- Holds a small servo motor in a robot's forearm and lets its belt be tensioned.
- Datum: motor axis; x along the forearm and the belt.
- Motor: 40 mm square flange 5 mm thick, Ø30 × 2.5 spigot, M3 × 8 screws from the motor's side at opposite corners of a 46 mm circle.
- Forearm: a window 43 mm high that the motor passes through. M3 threads beside it at x = −6 and 12, y = ±25.5. The milled seat round it is 45 × 48 mm, plus a strip from x = −13.3 to 19.3 that reaches y = ±30.5.
- Pulley: starts 4.5 mm from the motor's flange face, up to 39 mm across.
- Belt: pulls up to 50 N along x; needs 1 mm of adjustment each way.
- Enclosed. Two in each arm, 800 a year.

The plate bridges the window and slides along the belt. Flat S235, laser cut, tapped and zinc plated, does this without bending or milling.

It is 3 mm thick. That takes the whole 2.5 mm spigot and gives six turns of M3 thread, and the motor's 8 mm screws end flush: 5 mm of flange plus 3 of plate. The pulley then runs 1.5 mm clear.

The middle part is 41 mm long, about as wide as the motor. Ears reach out to y = ±30 for the fixing screws and bear on the seat beyond the window's edge at 21.5. Each ear has two slots, 3.4 mm wide, that allow 1 mm of travel each way. Four M3 screws hold the 50 N pull by friction once the belt is tight.

The bore is 30.3 mm, an easy fit on the spigot. Four threads lie on the 46 mm circle, of which a motor uses two.

The model, in build123d:

```python
"""Wrist motor plate."""

import math
from collections import namedtuple
from types import SimpleNamespace as Sizes
from build123d import *

PITCH = {2.5: 0.45, 3: 0.5, 4: 0.7, 5: 0.8, 6: 1, 8: 1.25}
CLEARANCE = {2.5: 2.9, 3: 3.4, 4: 4.5, 5: 5.5, 6: 6.6, 8: 9}
SMALL_MOTOR = Sizes(watts=100, frame=40, relief=8.5, flange=5, spigot=(30, 2.5), pcd=46, thread=3, bolts=(135, 315), stator=50, brake=72, length=86, cap=30, shaft=8, key=(3, 1.2), collar=10, tip=12.5, plate=3, grams=520)
BELT_TAKE_UP = 1  # each way in the motor plates' slots; a belt's tolerance in length shifts the centre distance by 0.25
WRIST_PLATE_BOLTS = [(x, z) for x in (-6, 12) for z in (-25.5, 25.5)]
Holes = namedtuple("Holes", "kind d depth seats")  # a seat's z points out of the metal


def sin(angle):
    return math.sin(math.radians(angle))


def cos(angle):
    return math.cos(math.radians(angle))


def tan(angle):
    return math.tan(math.radians(angle))


def ring(place, pcd, angles, z=0):
    return [place * Rot(0, 0, a) * Pos(pcd / 2, 0, z) for a in angles]


def broken(corners):
    """A turned section from corners (r, z) and (r, z, chamfer)."""
    points = []
    for before, (r, z, *size), after in zip(corners[-1:] + corners[:-1], corners, corners[1:] + corners[:1]):
        for u, v, *_ in (before, after) if size else ():
            share = size[0] / math.dist((u, v), (r, z))
            points.append((r + (u - r) * share, z + (v - z) * share))
        if not size:
            points.append((r, z))
    return points


def turned(corners):
    with BuildPart() as body:
        with BuildSketch(Plane.XZ):
            Polygon(*broken(corners), align=None)
        revolve(axis=Axis.Z)
    return body.part


def tap_drill(d):
    return round((d - PITCH.get(d, 1)) * 20) / 20


def pilot_drill(holes):
    return tap_drill(holes.d) if holes.kind.startswith("tap") else round((holes.d - 0.2) * 20) / 20 if holes.kind.startswith("ream") else holes.d


def drill_depth(holes):
    return holes.depth + (2 * PITCH[holes.d] if holes.kind == "tap" else 1 if holes.kind == "ream blind" else 0)


def drill(*tables):
    """Cuts tables of holes from the part being built. A counterbore rises from its seat, the others sink into it."""
    cutters = []
    for holes in tables:
        r, depth = holes.d / 2, holes.depth
        if holes.kind in ("tap", "ream blind"):
            core, bottom = pilot_drill(holes) / 2, drill_depth(holes)
            section = [(0, 0), (r, 0), (r, -depth), (core, -depth), (core, -bottom), (0, -bottom - core / tan(70))]
        elif holes.kind == "counterbore":
            section = [(0, 0), (r, 0), (r, depth), (0, depth)]
        elif holes.kind == "countersink":
            section = [(0, 1), (r, 1), (r, 0), (0, -r)]
        else:
            section = [(0, 0), (r, 0), (r, -depth), (0, -depth)]
        cutter = turned(section).solid()
        cutters += [seat * cutter for seat in holes.seats]
    add(cutters, mode=Mode.SUBTRACT)


def plate(outline, thickness, *tables):
    with BuildPart() as part:
        extrude(outline, amount=thickness, dir=(0, 0, 1))
        if tables:
            drill(*tables)
    return part.part


def motor_holes(motor, angles=(45, 135, 225, 315)):
    return Holes("tap through", motor.thread, motor.plate + 0.5, ring(Location(), motor.pcd, angles, motor.plate))


def motor_plate_outline(motor, corners, radius, bolts, thread, slide, slack=BELT_TAKE_UP):
    """Round the motor's axis. The screws run in slots along the angle slide, toward the belt's other pulley; a spring balance pulls the motor away from it to tension the belt."""
    shift = (BELT_TAKE_UP - slack) / 2
    with BuildSketch() as outline:
        Polygon(*corners, align=None)
        fillet(outline.vertices(), radius)
        Circle(motor.spigot[0] / 2 + 0.15, mode=Mode.SUBTRACT)
        with Locations(*((x + shift * cos(slide), y + shift * sin(slide)) for x, y in bolts)):
            SlotCenterToCenter(BELT_TAKE_UP + slack, CLEARANCE[thread], rotation=slide, mode=Mode.SUBTRACT)
    return outline.sketch


def wrist_plate_outline():
    half = [(20.5, 20), (17.8, 23), (17.8, 30), (-11.8, 30), (-11.8, 23), (-20.5, 21)]
    return motor_plate_outline(SMALL_MOTOR, [*half, *((x, -y) for x, y in reversed(half))], 3, WRIST_PLATE_BOLTS, 3, 0)


result = plate(wrist_plate_outline(), SMALL_MOTOR.plate, motor_holes(SMALL_MOTOR))
```
